A delivery robot needs a removable back that covers its lid drive and carries an emergency stop (16 mm thread, 30 mm head that stands 27 mm off its seat, contacts that reach 34 mm in behind it), two red lamps with 21 mm heads and M10 threads, and a camera with a 14 mm barrel and a 45 × 51 mm hood, joined through the wall by two 2.2 mm screws, 11 mm to either side of the barrel. Measured from the ground in the robot's middle (x left, y rearward, z up), four M4 pillars end at y = 224, x = ±95, z = 262 and 430; the lower shell ends at z = 238, the side panels' rear edges run from y = 205 at z = 234 (a corner rounded to 22 mm) to y = 190 at z = 470.5, a cover plate lies at z = 470.5, and the body's skin, bowed to a 1 m radius, lies at y = 240 at z = 340 and y = 228 at z = 500. The lid's hinges turn about y = 239, z = 468 at x = ±65, and swing plates of 33 mm radius between x = ±66 and ±75.5. People will slap the stop hard, in any weather; 250 a year.

The back comes off for service, so four screws from outside hold it on the pillars. I mould it in PC-ABS, 2.5 mm thick, and paint it.

Each screw sits in a well whose floor is at y = 226.5; the plastic's inner face then lands on the pillar at 224. The lower heads disappear, and the upper ones lie about flush.

Bought units need flat seats on a bowed skin, so each has its own recess. The stop lies in a dish 45 mm wide and about 6 mm deep at x = 80, z = 365. The dish leaves room for fingers, and the head still stands about 21 mm proud. The body's paint is black, so I mask the dish off and paint it yellow, the ground that ISO 13850 asks for behind a red stop. The lamps sit at x = ±60, z = 300, and the camera in the middle at z = 420. All recesses widen outward, so the mould opens straight to the rear.

At the top, two notches 32 mm wide and 12 mm deep clear the hinges, and slots down to z = 433.5 let the swinging plates pass. Rain can enter there, so the inside has to drain. The left slot also lies above the stop's contacts, which reach in to y = 195, and a drain below doesn't keep the rain off them. So a roof is moulded inside, over the contacts at x = 80, z = 400. It is 40 mm wide and about 40 mm deep, and ends at y = 190, 5 mm past the contacts. It falls 10 mm toward the body's middle, and the water runs off beside them. It thins from 1.7 mm at the wall to 1 mm at its edge, so the mould's core draws out forward and the paint outside shows little sink.

The part in FreeCAD (millimetres):

```python
"""Rear shell."""

import math
import FreeCAD as App
import Part
from FreeCAD import Vector

WALL = 2.5  # moulded shells
DRAFT = math.tan(math.radians(1.5))
GAP = 0.5  # seams between shells
CLEAR = {2.2: 2.6, 2.9: 3.4, 3: 3.4, 4: 4.5, 4.2: 4.8, 5: 5.5}  # clearance holes by screw size
HULL = [(180, 175, -274, 244, 124, 82), (340, 172, -263, 240, 112, 76), (500, 164, -240, 228, 98, 69)]
BOW = 1000  # radius of the front and the back in plan
HIP_Z, SEAM_Z = 238, 471
PANEL = [(-181, SEAM_Z - GAP, 8), (-225, 232, 26), (-114, 232, 5), (-93, 209, 5), (73, 209, 5), (99, 234, 5), (205, 234, 22), (190, SEAM_Z - GAP, 8)]
LAMP_D = 21
EYE, EYE_SCREWS = (45, 51), [(-11, 0), (11, 0)]  # the camera's hood, and its screws from the barrel's middle
REAR_EYE = (0, 229.5, 420)
TAIL_LAMPS, TAIL_FLOOR = [(-60, 300), (60, 300)], 232
REAR_SCREWS, REAR_STANDOFF = [(x, z) for x in (-95, 95) for z in (262, 430)], 60
STOP_AT, STOP_FLOOR = (80, 365), 229  # the emergency stop
STOP_ROOF, STOP_ROOF_EDGE = [(60, 394.5), (100, 404.5), (100, 405.5), (60, 395.5)], 190  # keeps the hinge slot's rain off the stop's contacts
STOP_D = 16
FRAME_REAR = 164
HINGE_Z = 468
HINGE_X = 65
HINGE_W = 9.53
QUADRANT_R = 33


def across(y):
    """A sketch plane seen from the front: u is x, v is z."""
    return App.Placement(Vector(0, y, 0), App.Rotation(Vector(1, 0, 0), 90))


def side(x):
    """A sketch plane seen from the robot's left: u is y, v is z."""
    return App.Placement(Vector(x, 0, 0), App.Rotation(Vector(1, 1, 1), 120))


def rect(u0, u1, v0, v1, r=0):
    (u0, u1), (v0, v1) = sorted((u0, u1)), sorted((v0, v1))
    return [(u0, v0, r), (u1, v0, r), (u1, v1, r), (u0, v1, r)]


def centred(w, h, r=0, at=(0, 0)):
    return rect(at[0] - w / 2, at[0] + w / 2, at[1] - h / 2, at[1] + h / 2, r)


def outline(corners, grow=0):
    """A wire from corners (u, v) or (u, v, radius), moved outward by grow."""
    spots = [Vector(c[0], c[1], 0) for c in corners]
    if sum(a.cross(b).z for a, b in zip(spots, spots[1:] + spots[:1])) < 0:
        return outline(corners[::-1], grow)
    turns = []
    for k, spot in enumerate(spots):
        come = (spot - spots[k - 1]).normalize()
        go = (spots[(k + 1) % len(spots)] - spot).normalize()
        half = math.atan2(come.cross(go).z, come.dot(go)) / 2
        spot = spot + (come + go).cross(Vector(0, 0, 1)).normalize() * (grow / math.cos(half))
        r = corners[k][2] if len(corners[k]) > 2 else 0
        r = r and max(r + grow * math.copysign(1, half), 0.3)
        reach = r * abs(math.tan(half))
        middle = spot + (go - come).normalize() * (r / math.cos(half) - r) if r else spot
        turns.append((spot - come * reach, middle, spot + go * reach))
    edges = []
    for (start, middle, end), after in zip(turns, turns[1:] + turns[:1]):
        if (end - start).Length > 1e-6:
            edges.append(Part.Arc(start, middle, end).toShape())
        if (after[0] - end).Length > 1e-6:
            edges.append(Part.LineSegment(end, after[0]).toShape())
    return Part.Wire(edges)


def prism(view, corners, start, end, grow=0, taper=0):
    """An outline extruded between two sketch planes; taper narrows it a side for each mm of the way."""
    first = outline(corners, grow)
    first.Placement = view(start)
    if not taper:
        return Part.Face(first).extrude(view(end).Base - view(start).Base)
    last = outline(corners, grow - taper * abs(end - start))
    last.Placement = view(end)
    return Part.makeLoft([first, last], True, True)


def rods(spots, d, start, end, taper=0):
    """Round bosses or holes along y from start to end, d across at the first."""
    way, length = Vector(0, end - start, 0), abs(end - start)
    points = [Vector(u, start, v) for u, v in spots]
    if taper:
        return [Part.makeCone(d / 2, d / 2 - taper * length, length, point, way) for point in points]
    return [Part.makeCylinder(d / 2, length, point, way) for point in points]


def plan(z, half, front, rear, r_front, r_rear, inset=0):
    """The body's outline from above: straight sides, bowed ends, round corners."""
    half, bow, edges, joints = half - inset, BOW - inset, [], []
    for s, end, r in ((1, front + inset, r_front - inset), (-1, rear - inset, r_rear - inset)):
        start = math.asin((half - r) / (bow - r))
        centre = end + s * (r + (bow - r) * (1 - math.cos(start)))
        arc = [Vector(s * (half - r + r * math.sin(t)), centre - s * r * math.cos(t), z) for t in (start, start / 2 + math.pi / 4, math.pi / 2)]
        back = [Vector(-p.x, p.y, z) for p in arc[::-1]]
        edges.append([Part.Arc(*points).toShape() for points in (back, (back[2], Vector(0, end, z), arc[0]), arc)])
        joints.append((back[0], arc[2]))
    return Part.Wire([
        *edges[0],
        Part.LineSegment(joints[0][1], joints[1][0]).toShape(),
        *edges[1],
        Part.LineSegment(joints[1][1], joints[0][0]).toShape(),
    ])


def hull(depth=0):
    return Part.makeLoft([plan(*row, depth) for row in HULL], True, False, False, 8)


def seam_room():
    """The side panels' outline and its seam, taken right across the body; it trims the shell's front edges."""
    (y0, top, _), (y1, _, _) = PANEL[0], PANEL[-1]
    return prism(side, [(y0, top + 1), *PANEL[1:-1], (y1, top + 1)], -200, 200, GAP)


def rear_form(depth):
    form = hull(depth)
    form = form.cut(prism(across, centred(*EYE, 6, REAR_EYE[::2]), REAR_EYE[1] - depth, 250, depth + 0.4, -DRAFT))
    form = form.cut(rods(TAIL_LAMPS, LAMP_D + 3 + 2 * depth, TAIL_FLOOR - depth, 250, -0.2))
    form = form.cut(rods([STOP_AT], 45 + 2 * depth, STOP_FLOOR - depth, 250, -0.5))  # the stop's dish, painted yellow
    form = form.cut(rods(REAR_SCREWS, 10 + 2 * depth, FRAME_REAR + REAR_STANDOFF + WALL - depth, 250, -DRAFT))
    return form


x, y, z = REAR_EYE
part = rear_form(0).cut(rear_form(WALL))
part = part.common(Part.makeBox(400, 130, SEAM_Z - HIP_Z - 2 * GAP, Vector(-200, 170, HIP_Z + GAP)))
part = part.cut(seam_room())
roof = prism(across, STOP_ROOF, STOP_ROOF_EDGE, 236, 0, -DRAFT / 3).common(hull(1))
part = part.fuse(roof).removeSplitter()  # after the seam's cut, which would shorten it
part = part.cut([prism(across, centred(32, 19, 2, (s * HINGE_X, HINGE_Z)), 215, 250) for s in (1, -1)])
part = part.cut([prism(across, rect(s * (HINGE_X - 0.5), s * (HINGE_X + HINGE_W + 2.5), HINGE_Z - QUADRANT_R - 1.5, HINGE_Z, 1), 215, 250) for s in (1, -1)])
part = part.cut(rods([STOP_AT], STOP_D + 0.2, STOP_FLOOR + 1, STOP_FLOOR - 4))
part = part.cut(rods(REAR_SCREWS, CLEAR[4] + 0.5, 220, 228) + rods(TAIL_LAMPS, 10.4, TAIL_FLOOR + 1, TAIL_FLOOR - 4))
part = part.cut(rods([(x, z)], 15, y + 1, y - 4) + rods([(x + u, z + v) for u, v in EYE_SCREWS], CLEAR[2.2], y + 1, y - 4))

result = part
Part.show(result)
```
